Ten a year of this piece span a folding wheelchair under its seat and carry the hitch of a drive unit, in dry use. From the middle, two hitch holders with 20 mm bores, 30 mm wide, sit at ±60, each with a level M8 screw across its bore; at each end a clamp with a 20 mm socket begins at 170 and is bottomed at 190, with an M6 screw from below at 179, and either clamp may sit up to 3 mm further in or out to suit the chair. Each holder pushes up with 160 N and fore and aft with 154 N, and twists the piece with 21 N m.

Bending from two directions and twist call for a round tube. I saw it from drawn steel, 20 mm outside and 12 mm inside. The 4 mm wall is thick enough to be tapped, so the M8 and M6 screws need no nuts. The outside is ground to 19.95 mm to slide into holders and clamps, and the bar is then blackened.

It is 373 mm long. That leaves 3.5 mm to each socket's bottom, and still 0.5 mm when a clamp sits 3 mm further in.

With the clamps at their widest, the load acts 113 mm from the support. Upward, 160 N × 113 mm = 18 N m, which is 27 MPa. Fore and aft the M8 holes lie in the most stressed fibres and cut the section modulus to about 306 mm³; 17.4 N m then gives 57 MPa. S355 has plenty in hand for the twist as well.

The part in CadQuery (millimetres):

```python
"""Crossbar."""

import cadquery as cq

SIDES = (-1, 1)  # left, right
LEAD = 0.5  # lead-in chamfers


def both_sides(points):
    return [(side * x, y) for side in SIDES for x, y in points]


BAR_D = 20
BAR_BORE = 12
BAR_PLAY = 0.05
TUBE_X = 203
CLAMP_IN = 33
SOCKET_DEPTH, BAR_SCREW_AT, CLAMP_SHIFT = 20, -24, 3  # each saddle shifts either way on the bar, for tubes 400 to 412 apart
BAR_L = 2 * (TUBE_X - CLAMP_IN + SOCKET_DEPTH - CLAMP_SHIFT - 0.5)
ROD_X = 60
RODS = both_sides([(ROD_X, 0)])


def through(points, diameter):
    """Holes along z right through the piece."""
    return cq.Workplane("XY").pushPoints(points).circle(diameter / 2).extrude(250, both=True)


bar = (
    cq.Workplane("YZ")
    .circle((BAR_D - BAR_PLAY) / 2)
    .circle(BAR_BORE / 2)
    .extrude(BAR_L / 2, both=True)
    .edges("%CIRCLE")
    .edges(cq.selectors.RadiusNthSelector(-1))
    .chamfer(LEAD)
)
bar = bar.cut(cq.Workplane("XZ").pushPoints(RODS).circle(4).extrude(BAR_D, both=True))  # M8
bar = bar.cut(through(both_sides([(TUBE_X + BAR_SCREW_AT, 0)]), 6))  # M6

result = bar
```
